A worm wheel in the tip of a robot's forearm tilts the whole wrist through this shaft, with 120 Nm steadily and 170 Nm at peak in both directions. From the middle outward on each side it carries half of the wheel's hub (25 mm bore, 40 mm long, with a keyway for an 8 x 7 x 36 key), an 11 mm sleeve, a 25 x 47 x 12 ball bearing and another 11 mm sleeve. Next comes one of the wrist's two aluminium side plates, 8 mm thick with inner faces 108 mm apart, which must turn with the shaft with no more than 0.3° of play and has an 18 mm square hole; a cap with an M6 screw holds each plate on. Outside the gear case it is wet, and 20 are made a year.

Hub, sleeves and bearings all have a 25 mm bore, so the shaft is one 25 mm cylinder that everything slides onto from either end. It is turned from pre-hardened 42CrMo4; the squares and the keyseat are milled afterwards.

Each end is milled to 17.97 mm across flats over the plate's thickness, which leaves about 0.2° of play in the 18 mm hole. At peak each square passes 85 Nm. That is about 105 MPa on the aluminium hole's flanks and 70 MPa of torsion in the steel. A key in an 8 mm plate would have far less area to bear on.

The keyseat in the middle is 8 mm wide, 36 mm long and 4 mm deep. The shaft is 123.4 mm long, 0.3 mm short of each plate's outer face, so the caps press on the plates and not on the shaft. Each square starts 0.3 mm inside its plate's inner face, which leaves 107.4 mm between the shoulders behind the squares. The stack is nominally 108 mm long, but each bearing's inner ring may be 0.12 mm narrow: with shoulders 108 mm apart, the plates could land on them and leave up to 0.24 mm of end play. With both rings that narrow the stack is 107.76 mm long, still 0.36 mm more than the shaft between its shoulders, so the caps close it. Both ends have M6 threads 16 mm deep. Zinc plating protects the ends outside the case.

CAD program (CadQuery, mm):

```python
"""Pitch shaft."""

import cadquery as cq

SIDES = (1, -1)
SLIP = 0.03
LEAD = 0.5

KEY = (8, 7, 36)
KEY_FLOOR = 8.5
PLATE_T = 8
UPPER_Z = 54
SQUARE = 18


def tap(body, m, depth, face):
    """Tapped holes, drawn at their major diameter."""
    return body.faces(face).workplane(origin=(0, 0, 0)).hole(m, depth)


def keyseat(width, length, floor, z):
    """A round-ended keyseat on +X, with its middle at z."""
    return cq.Workplane("YZ", origin=(floor, 0, z)).slot2D(length, width, 90).extrude(10)


def make_pitch_shaft():
    """Its square ends drive the wrist's side plates"""
    end = UPPER_Z + PLATE_T - 0.3
    shoulder = UPPER_Z - 0.3  # inside the plate's face, so that the caps close the stack even on narrow bearings
    shaft = cq.Workplane("XY").circle(25 / 2).extrude(end, both=True).faces("|Z").edges().chamfer(LEAD)
    for s in SIDES:
        around = (
            cq.Workplane("XY", origin=(0, 0, s * shoulder))
            .rect(30, 30)
            .rect(SQUARE - SLIP, SQUARE - SLIP)
            .extrude(s * (PLATE_T + 1))
        )
        shaft = shaft.cut(around)
        shaft = tap(shaft, 6, 16, ">Z" if s > 0 else "<Z")
    return shaft.cut(keyseat(KEY[0], KEY[2], KEY_FLOOR, 0))


result = make_pitch_shaft()
```
